Cables from two moving legs are held here, just before they reach their sockets. The piece lies on a flat steel bar 80 mm wide; its datum is the bar's centreline at the front face of an upright socket panel, which is 116 mm wide and 10 mm thick and is held from below by two M5 countersunk screws, 28 mm to each side and 5 mm behind that face. Two M6 screws fix the piece to the bar, 25 mm to each side and 130 mm before the face. Two cable clamps, 52 × 15 mm, are centred 70 mm to each side and 115 mm before it; each has two M4 screws 43 mm apart and is turned 30°, its outer screw nearer the panel. Loads are only hand pulls on the cables, indoors. The yearly need is ten.

A flat plate does the whole job, so it is a laser blank of 6061, drilled and tapped in a jig, with no bends. At 6 mm it gives the M4 clamp screws a thread of one and a half diameters. It also hides the panel screws: their countersinks are 11.6 mm wide and about 3 mm deep, so the heads stay above the underside and the tray lies flat on the bar.

The clamps reach well beyond the 80 mm bar. The tray is therefore 200 mm wide over its front 55 mm, which holds the turned clamps with a few millimetres to spare. From there it tapers to the panel's 116 mm and ends 5 mm behind it. The two fixing holes are 6.6 mm, so the tray can shift slightly before it is tightened.

CAD program (CadQuery, mm):

```python
"""Front tray."""

import math

import cadquery as cq

CLEAR = {4: 4.5, 5: 5.5, 6: 6.6, 10: 11}  # ISO 273, medium
FLAT_HEAD = {5: (11.2, 3), 6: (13.44, 4), 10: (22.4, 6)}  # ISO 10642: head diameter, key
SUNK = 0.2  # countersunk heads lie this far below the face
CLAMP_SCREW = 4
CLAMP_SCREW_X = 21.5
PANEL_L = 116
PANEL_T = 10
PANEL_SCREW = 5
SOCKET_PITCH = 28
TRAY_T, TRAY_RIM, TRAY_SCREW, TRAY_CLAMP_Y = 6, 5, 6, 115  # a tray carries that panel, and the clamps before it
FRONT_TRAY_W = 200
FRONT_TRAY_WIDE_Y = 90
FRONT_TRAY_Y = 145
FRONT_CLAMP_X, FRONT_CLAMP_TURN, FRONT_TRAY_HOLES = 70, 30, [(-25, -130), (25, -130)]


def countersink_d(d):
    return FLAT_HEAD[d][0] + 2 * SUNK


def clamp_holes(hand):
    turn = math.radians(180 + hand * FRONT_CLAMP_TURN)
    return [
        (hand * FRONT_CLAMP_X + x * math.cos(turn), -TRAY_CLAMP_Y + x * math.sin(turn))
        for x in (-CLAMP_SCREW_X, CLAMP_SCREW_X)
    ]


PANEL_SCREWS = [(-SOCKET_PITCH, 0), (SOCKET_PITCH, 0)]  # from the middle of the panel's thickness
FRONT_TRAY_TAPS = clamp_holes(1) + clamp_holes(-1)
TRAY_END = [(PANEL_L / 2, PANEL_T + TRAY_RIM), (-PANEL_L / 2, PANEL_T + TRAY_RIM)]
FRONT_TRAY_OUTLINE = [
    (-FRONT_TRAY_W / 2, -FRONT_TRAY_WIDE_Y),
    (-FRONT_TRAY_W / 2, -FRONT_TRAY_Y),
    (FRONT_TRAY_W / 2, -FRONT_TRAY_Y),
    (FRONT_TRAY_W / 2, -FRONT_TRAY_WIDE_Y),
    *TRAY_END,
]

tray = (
    cq.Workplane("XY")
    .polyline(FRONT_TRAY_OUTLINE)
    .close()
    .extrude(TRAY_T)
    .faces(">Z")
    .workplane(origin=(0, 0, 0))
    .pushPoints(FRONT_TRAY_HOLES)
    .hole(CLEAR[TRAY_SCREW])
    .faces(">Z")
    .workplane(origin=(0, 0, 0))
    .pushPoints(FRONT_TRAY_TAPS)
    .hole(CLAMP_SCREW)
    .faces("<Z")
    .workplane(origin=(0, PANEL_T / 2, 0))
    .pushPoints(PANEL_SCREWS)
    .cskHole(CLEAR[PANEL_SCREW], countersink_d(PANEL_SCREW), 90)
)

result = tray
```
